Each jaw of a prosthetic gripper is swung by a gear piece in its root. Datum is the jaw's pivot, a 5 mm pin on which the piece also turns.

A rack with module 1 teeth, 20° pressure angle, has its pitch line 13 mm from the pivot, toward the gripper's middle and parallel to its length. The jaw swings from 6° to 44° outward of straight ahead. The jaw's slot is 10.1 mm wide, and a 3 mm pin crosses it 8.4 mm from the pivot, on the line to the finger. That pin takes the torque. The jaw's root is only about 8 mm deep round the back of the pivot, and nothing should stand out there.

Full grip is 12.8 N m per jaw. Greased, indoor, daily use. Two per gripper make 48 a year.

A 13 mm pitch radius at module 1 means a wheel of 26 teeth, but the jaw swings only 38°, or 2.8 tooth pitches. Five teeth cover that with some to spare at both ends.

The blank is turned and hobbed as a full wheel, which gives true tooth form with a standard hob. Milling then removes the rest, down to a hub of 7 mm radius that hides in the jaw's root.

At mid-swing the jaw points 25° outward and the rack lies straight to the side of the pivot, so the middle tooth stands 90 + 25 = 115° from the drive pin's hole. That angle times both jaws alike.

The pin passes 12.8 N m / 8.4 mm = 1.5 kN. Its hole is reamed for a press fit, so the jaw has no slack there. The piece is 10 mm wide and fills the slot. 42CrMo4 is hardened after cutting, for the teeth carry 980 N.

The model, in OpenSCAD:

```openscad
// Sector.

$fn = 96;

eps = 0.3;
PIN_UNDER = 0.01;  // a pressed pin's hole is reamed so much under size: 0.018 tight, twice what pin and reamer scatter
PRESSURE_ANGLE = 20;

MODULE = 1;
TEETH = 26;
SECTOR_W = 10;
BACKLASH = 0.15;
DRIVE_PIN = 8.4;
JAW_MID = 25;
SECTOR_TURN = 90 + JAW_MID;  // from the middle one of its five teeth to the jaw's line
SECTOR_BORE = 5.03;
PIN_D = 3;

function polar(r, degrees) = r * [cos(degrees), sin(degrees)];

// Points of the arc from a through b to c, for arcs under half a turn.
function arc(a, b, c, n = 8) =
    let (
        u = b - a,
        v = c - a,
        m = a + [v.y * (u * u) - u.y * (v * v), u.x * (v * v) - v.x * (u * u)] / (2 * cross(u, v)),
        p = a - m,
        q = c - m,
        start = atan2(p.y, p.x),
        sweep = atan2(cross(p, q), p * q)
    )
    [for (i = [0:n]) m + polar(norm(p), start + sweep * i / n)];

// A line of that width from a to b, with round ends.
module stroke(a, b, width) {
    hull() {
        translate(a) circle(d = width);
        translate(b) circle(d = width);
    }
}

// An involute wheel that has a tooth on the x axis.
module toothed(module_size, teeth, backlash) {
    pitch = module_size * teeth / 2;
    base = pitch * cos(PRESSURE_ANGLE);
    root = pitch - 1.25 * module_size;
    tip = pitch + module_size;
    foot = max(base, root);

    function involute(r) = let (a = acos(min(base / r, 1))) tan(a) * 180 / PI - a;
    function half(r) = (PI * module_size / 2 - backlash) / 2 / pitch * 180 / PI + involute(pitch) - involute(r);
    function flank(a, s, radii) = arc(
        polar(radii[0], a + s * half(radii[0])),
        polar(radii[1], a + s * half(radii[1])),
        polar(radii[2], a + s * half(radii[2]))
    );

    polygon([
        for (k = [0:teeth - 1])
            let (a = k * 360 / teeth)
            each concat(
                foot > root ? [polar(root, a - half(foot))] : [],
                flank(a, -1, [foot, pitch, tip]),
                [for (t = [-0.5, 0, 0.5]) polar(tip, a + t * half(tip))],
                flank(a, 1, [tip, pitch, foot]),
                foot > root ? [polar(root, a + half(foot))] : []
            )
    ]);
}

module sector_outline() {
    first = -2.5 * 360 / TEETH - SECTOR_TURN;
    last = 2.5 * 360 / TEETH - SECTOR_TURN;
    circle(7);
    stroke([0, 0], [DRIVE_PIN, 0], 6.4);
    polygon([
        polar(6.9, first - 50),
        polar(11, first),
        polar(24, first),
        polar(24, last),
        polar(11, last),
        [DRIVE_PIN + 1.9, -2.5],
        [DRIVE_PIN + 1.4, 2.8],
        [3.2, 6.2]
    ]);
}

difference() {
    linear_extrude(SECTOR_W, center = true)
        intersection() {
            toothed(MODULE, TEETH, BACKLASH);
            rotate(SECTOR_TURN) sector_outline();
        }
    cylinder(d = SECTOR_BORE, h = SECTOR_W + 2 * eps, center = true);
    translate(polar(DRIVE_PIN, SECTOR_TURN))
        cylinder(d = PIN_D - PIN_UNDER, h = SECTOR_W + 2 * eps, center = true);
}
```
